This is the housing of a small pneumatic gripper. It guides two sliding jaws and bolts to the host. Datum: centre of the base; X along travel, Z up.

- Jaws: two blocks 58 long, 18.9 wide, 18.9 high, axes at y ±9.5, z 22, sliding ±6 mm. They are lowered in from above and press sideways with 113 N.
- Link under the jaws: 35 mm across, turning on a 6 × 15 × 5 bearing and a 6 × 10 pin at the centre; 313 N sideways.
- End covers at x ±35: M3 screws at (y ±20, z 4.5) and (±21.55, 31), reaching 5.2 mm in; 7.95 mm pilot, 2.5 long, at z 6.25; air at y ±9.5, z 4.5, 7 bar, to pass end to end, each joint sealed by a 4 × 1.5 mm O-ring that lies in the body.
- Host: 16 mm spigot under 2 high; M5 screws at x ±22.5, 10 mm in, from below and from both sides at z 7.5.
- Switch T-slot in each side at z 22: neck 5, inside 7, lip 1.2, depth 3.8.
- 600 a year.

The jaws come in from above, so the body is an open channel, 38 mm wide, milled from 7075-T6 bar. Its faces are the slideway, so it is hard anodised. The width leaves 0.07 mm of play a face before coating.

The floor is 12.5 mm thick. The host's threads are drilled 11.3 mm up into it, flat-bottomed, which leaves 1.2 mm. A pocket 36 mm across and 5.3 mm deep takes the link. A 0.2 mm boss in it carries only the bearing's inner ring, so the outer ring turns free. The two 3.7 mm air galleries pass 0.85 mm under the pocket and are drilled from both ends to halve the drill's reach.

The walls are 5.5 mm thick. The switch slot leaves 1.7 mm of that, and the upper M3 threads stay about 1 mm from the channel. Each end has a ring seat round each gallery and an 8 mm seat for the pilot.

The part in build123d (millimetres):

```python
"""Body."""

from math import radians, tan
from build123d import *

WIDTH = 49
HEIGHT = 36
BODY_LENGTH = 70
WALL = 5.5
CHANNEL = WIDTH - 2 * WALL
COVER_RELIEF = 0.2  # the covers stand back from the base and the sides, so that only the body bears on the host
COVER_WIDTH = WIDTH - 2 * COVER_RELIEF
CORNER = 0.5  # chamfer of the long edges
EDGE = 0.3  # chamfer of the end faces, the channel, the pocket and the larger holes
MOUTH = 0.2  # chamfer of the switch slots and the M3 holes
AXIS_Y = CHANNEL / 4
AXIS_Z = 22  # level with the switch slots
SLIDE = CHANNEL / 2  # the square that each jaw runs in
FLOOR_Z = AXIS_Z - SLIDE / 2
PILOT_SEAT_D, PILOT_SEAT_DEPTH, PILOT_Z = 8, 3, FLOOR_Z / 2  # H7, left bare
M3 = (3, 0.5, 2.5)
M5 = (5, 0.8, 4.2)
DRILL_POINT = 118
MOUNT_PITCH, MOUNT_Z = 45, 7.5  # ISO metric M5, in both sides
MOUNT_DEPTH = 10
BASE_DRILL_DEPTH = 11.3  # flat-bottomed, under the same threads in the base
SPIGOT_D, SPIGOT_DEPTH = 16, 2  # centring recess, ISO 286 H7
PORT_Z = 4.5  # height of the air galleries and the lower cover screws
SLOT_END, SLOT_STEP = 30, -3.5  # centres of its round ends and of the entry's inner end
SLOT_WIDTH, SLOT_NECK = 7, 5
SLOT_DEPTH, SLOT_LIP = 3.8, 1.2
HEAD_D = 5.5
SCREW_THREAD_DEPTH = 7.5
LOW_SCREWS = [(side * 20, PORT_Z) for side in (-1, 1)]
HIGH_SCREWS = [(side * (COVER_WIDTH - HEAD_D) / 2, 31) for side in (-1, 1)]  # their heads lie flush with the cover's sides
GALLERY_RING_SEAT = 7.3
RING_SEAT_DEPTH = 1.2  # squeezes the 1.5 mm gallery rings by a fifth
GALLERIES = [(side * AXIS_Y, PORT_Z) for side in (-1, 1)]
GALLERY_D = 3.7  # drilled from both ends
BEARING_BORE = 6
BEARING_WIDTH = 5
BEARING_Z = FLOOR_Z - 0.1 - BEARING_WIDTH
POCKET_D, BOSS_D, BOSS_HEIGHT = 36, 8.5, 0.2  # the boss carries the inner ring only
HINGE_PRESS = 0.03
ON_BASE = (Align.CENTER, Align.CENTER, Align.MIN)


def point_length(d):
    """How far a drill's point runs ahead of its full diameter."""
    return d / 2 / tan(radians(DRILL_POINT / 2))


def tapped(thread, depth):
    """The steps of a blind tapped hole: the thread, and its tap drill 1.5 pitches deeper."""
    d, pitch, drill = thread
    return (d, depth), (drill, depth + 1.5 * pitch)


def facing(point, way):
    """A work plane on a face, looking out of it."""
    return Plane(origin=point, z_dir=way).location


class SteppedHole(BasePartObject):
    """A hole under the work plane in steps of (diameter, depth), with a chamfered mouth and a drill's point."""

    def __init__(self, *steps, mouth=0.0, angle=45, point=True):
        radius, depth = steps[0][0] / 2, mouth / tan(radians(angle))
        outline = [(0, 0), (radius + mouth, 0)]
        for number, (d, end) in enumerate(steps):
            if number or mouth:
                outline.append((d / 2, depth))
            outline.append((d / 2, end))
            depth = end
        outline.append((0, depth + point * point_length(steps[-1][0])))
        section = Face(Wire.make_polygon([(r, 0, -z) for r, z in outline]))
        super().__init__(Solid.revolve(section, 360, Axis.Z), mode=Mode.SUBTRACT)


end, side = BODY_LENGTH / 2, WIDTH / 2
with BuildPart() as body:
    with BuildSketch(Plane.YZ) as section:
        Rectangle(WIDTH, HEIGHT, align=(Align.CENTER, Align.MIN))
        chamfer(section.vertices(), CORNER)
        with Locations((0, FLOOR_Z)):
            Rectangle(CHANNEL, HEIGHT, align=(Align.CENTER, Align.MIN), mode=Mode.SUBTRACT)
        chamfer(section.vertices().group_by(Axis.Y)[-1].sort_by(Axis.X)[1:3], EDGE)
    extrude(amount=end, both=True)
    chamfer([edge for face in body.faces().filter_by(Axis.X) for edge in face.edges()], EDGE)

    # A switch slot and two mounting threads in each side, alike when turned end for end
    for way in (-1, 1):
        wall = Plane(origin=(0, way * side, AXIS_Z), x_dir=(-way, 0, 0), z_dir=(0, way, 0))
        with BuildSketch(wall):
            SlotCenterToCenter(2 * SLOT_END, SLOT_NECK)
            with Locations(((SLOT_STEP - SLOT_END) / 2, 0)):
                SlotCenterToCenter(SLOT_END + SLOT_STEP, SLOT_WIDTH)
        extrude(amount=-SLOT_DEPTH, mode=Mode.SUBTRACT)
        chamfer(body.faces().sort_by(Axis((0, 0, 0), (0, way, 0)))[-1].inner_wires()[0].edges(), MOUTH)
        with BuildSketch(wall.offset(-SLOT_LIP)):
            SlotCenterToCenter(2 * SLOT_END, SLOT_WIDTH)
        extrude(amount=SLOT_LIP - SLOT_DEPTH, mode=Mode.SUBTRACT)
        with Locations(wall.location), Locations((0, MOUNT_Z - AXIS_Z)), GridLocations(MOUNT_PITCH, 0, 2, 1):
            SteppedHole(*tapped(M5, MOUNT_DEPTH), mouth=EDGE)

    # Pocket for the link, with the boss and the hole of the hinge pin
    with BuildSketch(Plane.XY.offset(FLOOR_Z)):
        Circle(POCKET_D / 2)
    extrude(amount=BEARING_Z - BOSS_HEIGHT - FLOOR_Z, mode=Mode.SUBTRACT)
    with Locations((0, 0, BEARING_Z - BOSS_HEIGHT)):
        Cylinder(BOSS_D / 2, BOSS_HEIGHT, align=ON_BASE)
    chamfer(body.edges().filter_by(GeomType.CIRCLE).filter_by(lambda e: e.radius > POCKET_D / 2 - 1).sort_by(Axis.Z)[-1], EDGE)
    with Locations((0, 0, BEARING_Z)):
        SteppedHole((BEARING_BORE - HINGE_PRESS, BEARING_Z), mouth=EDGE, point=False)

    # Base: centring recess and two mounting threads
    with Locations(Plane.XY.rotated((180, 0, 0)).location):
        SteppedHole((SPIGOT_D, SPIGOT_DEPTH), mouth=EDGE, point=False)
        with GridLocations(MOUNT_PITCH, 0, 2, 1):
            SteppedHole((M5[0], MOUNT_DEPTH), (M5[2], BASE_DRILL_DEPTH), mouth=EDGE, point=False)

    # Galleries through the floor, their ring seats, and the pilots' seats and the threads for the covers
    with BuildSketch(Plane.YZ):
        with Locations(GALLERIES):
            Circle(GALLERY_D / 2)
    extrude(amount=end, both=True, mode=Mode.SUBTRACT)
    for way in (-1, 1):
        with Locations([facing((way * end, y, z), (way, 0, 0)) for y, z in GALLERIES]):
            SteppedHole((GALLERY_RING_SEAT, RING_SEAT_DEPTH), point=False)
        with Locations(facing((way * end, 0, PILOT_Z), (way, 0, 0))):
            SteppedHole((PILOT_SEAT_D, PILOT_SEAT_DEPTH), mouth=EDGE, point=False)
        with Locations([facing((way * end, y, z), (way, 0, 0)) for y, z in LOW_SCREWS + HIGH_SCREWS]):
            SteppedHole(*tapped(M3, SCREW_THREAD_DEPTH), mouth=MOUTH)

result = body.part
```
